Design the replaceable plate that breaks abrasive rock on a crusher's swinging jaw and lets fines run down its face; 300 are needed a year, and each is turned end for end in service. From the centre of its flat pitman seat, cheek plates stand 550 mm to either side, the room along the jaw ends at 475 mm each way, the rock side may rise 170 mm, and full-width wedges 30 mm high meet the plate 430 mm each way along the jaw, leaning 15° inward away from the seat and pressing with 300 kN each. Crushing peaks at 3 MN on as few as five contacts 30 mm square, and a lifting tool with a round-ended head, 50 x 22 x 30 mm on a 22 mm neck, must enter from the rock side, lock with a quarter turn clockwise and stay locked under load.

Five contacts at 3 MN mean 667 MPa on the surface, so the plate is sand-cast in 42CrMo4 and hardened to 42 HRC at the crests, with an estimated yield of 1,000 MPa there. Casting also forms the stepped lifting sockets.

Nine teeth at 115 mm pitch have crests about 60 mm flat, wide enough for a whole contact. Grooves 45 mm deep carry the fines and leave 107 mm of metal below, except at the end steps and sockets.

The end walls are milled to the wedges' 15°, so clamping pulls the back home. Steps 38 mm high clear the wedges, and the teeth overhang to cover them. Pockets in the back lie under teeth, away from the thinner groove sections.

Four sockets sit in grooves to spare the crests. Each has a 54 x 26 mm slot, a chamber with stop lugs, and a crosswise recess 10 mm deep that holds the loaded head. The whole shape repeats after half a turn.

The model, in build123d:

```python
"""Jaw plate."""

from math import radians, tan
from build123d import *

LENGTH, WIDTH, THICKNESS = 936, 1067, 152
SIDE_LEAN = 10  # the sides draw back from the cheek plates toward the crests
DRAFT = 1.5
SIDE_R, END_R = 4, 3
TEETH, PITCH = 9, 115
CREST, CREST_R, FLANK_ANGLE = 72, 8, 18
GROOVE_DEPTH, ROOT_R = 45, 8
FALL_WIDTH, FALL = 18, 5  # the two outer crests fall away toward the sides
BACK_LENGTH, STEP_HEIGHT, STEP_R = 860, 38, 6
SEAT_ANGLE, TOE_CHAMFER = 15, 3
POCKET_SIZE, POCKET_DEPTH, POCKET_DRAFT = (280, 75), 25, 10
POCKET_PITCH = (480, 4 * PITCH)
POCKET_CORNER_R, POCKET_FLOOR_R = 30, 12
LIFT_SPAN, LIFT_D = (536, 5 * PITCH), 60
SLOT_LENGTH, SLOT_WIDTH = 54, 26  # passes the tool's head of 50 x 22
LEDGE_Z, LEDGE, LEDGE_R = 55, 30, 3  # the turned head bears under this ledge
CHAMBER_D = 62  # room for the head to turn
LUG_OFFSET, LUG_R = 15, 4  # two lugs in the chamber stop the head after a quarter turn
LOCK_LENGTH, LOCK_DEPTH = 70, 10  # there the load draws it into a recess, where it can turn neither way
MARKS, MARK_PITCH, MARK_SIZE = 5, 170, (128, 56)
MARK_LINE, MARK_DEPTH, MARK_DRAFT = 3, 1, 30
POCKET_PLACES = GridLocations(*POCKET_PITCH, 2, 3).locations
LIFT_PLACES = GridLocations(*LIFT_SPAN, 2, 2).locations
MARK_PLACES = [Pos(Z=THICKNESS) * place for place in GridLocations(MARK_PITCH, PITCH, MARKS, TEETH)]


def lean(height, angle):
    """How far a face that leans by angle moves over height."""
    return height * tan(radians(angle))


def tooth_section():
    """The section across the plate: flat crests, round-rooted grooves and leaning sides."""
    side_top = WIDTH / 2 - lean(THICKNESS - FALL, SIDE_LEAN)
    root_z = THICKNESS - GROOVE_DEPTH
    mouth = (PITCH - CREST) / 2
    root = mouth - lean(GROOVE_DEPTH, FLANK_ANGLE)
    with BuildSketch() as section:
        Polygon((0, 0), (WIDTH / 2, 0), (side_top, THICKNESS - FALL),
                (side_top - FALL_WIDTH, THICKNESS), (0, THICKNESS), align=None)
        fillet(section.vertices().group_by(Axis.Y)[1], SIDE_R)
        mirror(about=Plane.YZ)
        with GridLocations(PITCH, 0, TEETH - 1, 1):
            Polygon((-root, root_z), (root, root_z), (mouth, THICKNESS), (-mouth, THICKNESS),
                    align=None, mode=Mode.SUBTRACT)
        fillet(section.vertices().group_by(Axis.Y)[1], ROOT_R)
        fillet(section.vertices().group_by(Axis.Y)[-1], CREST_R)
    return section.sketch


def step_corners():
    """(x, z) round what the step takes from the +X end, from the inside corner down the wedge seat."""
    corner, toe = (BACK_LENGTH / 2 - lean(z, SEAT_ANGLE) for z in (STEP_HEIGHT, TOE_CHAMFER))
    out = LENGTH / 2 + 3 * STEP_HEIGHT
    return [(corner, STEP_HEIGHT), (toe, TOE_CHAMFER), (toe - 2 * TOE_CHAMFER, -TOE_CHAMFER),
            (out, -TOE_CHAMFER), (out, STEP_HEIGHT)]


def end_step():
    """The room of the step at the +X end."""
    with BuildPart() as step:
        with BuildSketch(Plane.XZ) as section:
            Polygon(*step_corners(), align=None)
            fillet(section.vertices().sort_by(Axis.X)[0], STEP_R)
        extrude(amount=WIDTH, both=True)
    return step.part


def back_pocket():
    """The room of one recess in the back."""
    with BuildPart() as pocket:
        with BuildSketch():
            RectangleRounded(*POCKET_SIZE, POCKET_CORNER_R)
        extrude(amount=POCKET_DEPTH, taper=POCKET_DRAFT)
        fillet(pocket.edges().group_by(Axis.Z)[-1], POCKET_FLOOR_R)
    return pocket.part


def lifting_mouth():
    """The room of one lifting hole above its ledge; it widens toward the crests, so that packed stone comes out."""
    with BuildPart() as mouth:
        with BuildSketch(Plane.XY.offset(THICKNESS)):
            Circle(LIFT_D / 2)
        extrude(amount=LEDGE_Z + LEDGE - THICKNESS, taper=DRAFT)
        fillet(mouth.edges().sort_by(Axis.Z)[0], LEDGE_R)
    return mouth.part


def lifting_lock():
    """The room behind the mouth: the chamber between its stop lugs, the locking recess and the slot through the ledge."""
    with BuildPart() as lock:
        with BuildSketch() as chamber:
            Circle(CHAMBER_D / 2)
            with PolarLocations(0, 2), Locations((0, LUG_OFFSET)):
                Rectangle(CHAMBER_D, CHAMBER_D, align=Align.MIN, mode=Mode.SUBTRACT)
            fillet(chamber.vertices(), LUG_R)
        extrude(amount=LEDGE_Z)
        fillet(lock.edges().group_by(Axis.Z)[-1], LEDGE_R)
        with BuildSketch():
            SlotOverall(LOCK_LENGTH, SLOT_WIDTH, rotation=90)
        extrude(amount=LEDGE_Z + LOCK_DEPTH)
        fillet(lock.edges().group_by(Axis.Z)[-1], LEDGE_R)
        with BuildSketch():
            SlotOverall(SLOT_LENGTH, SLOT_WIDTH)
        extrude(amount=LEDGE_Z + LEDGE + LEDGE_R)
    return lock.part


def chill_mark():
    """One oval outline, sunk below z = 0."""
    with BuildPart() as mark:
        with BuildSketch():
            SlotOverall(*MARK_SIZE)
            offset(amount=-MARK_LINE, mode=Mode.SUBTRACT)
        extrude(amount=-MARK_DEPTH, taper=MARK_DRAFT)
    return mark.part


def toothed_body():
    """The plate as the mould forms it, without the steps, recesses and holes."""
    with BuildPart() as body:
        with BuildSketch(Plane.YZ):
            add(tooth_section())
        extrude(amount=LENGTH, both=True)
        with BuildSketch(Plane.XZ):
            Trapezoid(LENGTH + 2 * lean(STEP_HEIGHT, DRAFT), THICKNESS, 90 - DRAFT, align=(Align.CENTER, Align.MIN))
        extrude(amount=WIDTH, both=True, mode=Mode.INTERSECT)
        faces = body.faces().sort_by(Axis.X)
        fillet([edge for end in (faces[0], faces[-1]) for edge in end.edges().sort_by(Axis.Z)[1:]], END_R)
        with Locations(*MARK_PLACES):
            add(chill_mark(), mode=Mode.SUBTRACT)
    return body.part


with BuildPart() as plate:
    add(toothed_body())
    with PolarLocations(0, 2):
        add(end_step(), mode=Mode.SUBTRACT)
    with Locations(*POCKET_PLACES):
        add(back_pocket(), mode=Mode.SUBTRACT)
    with Locations(*LIFT_PLACES):
        add([lifting_mouth(), lifting_lock()], mode=Mode.SUBTRACT)

result = plate.part
```
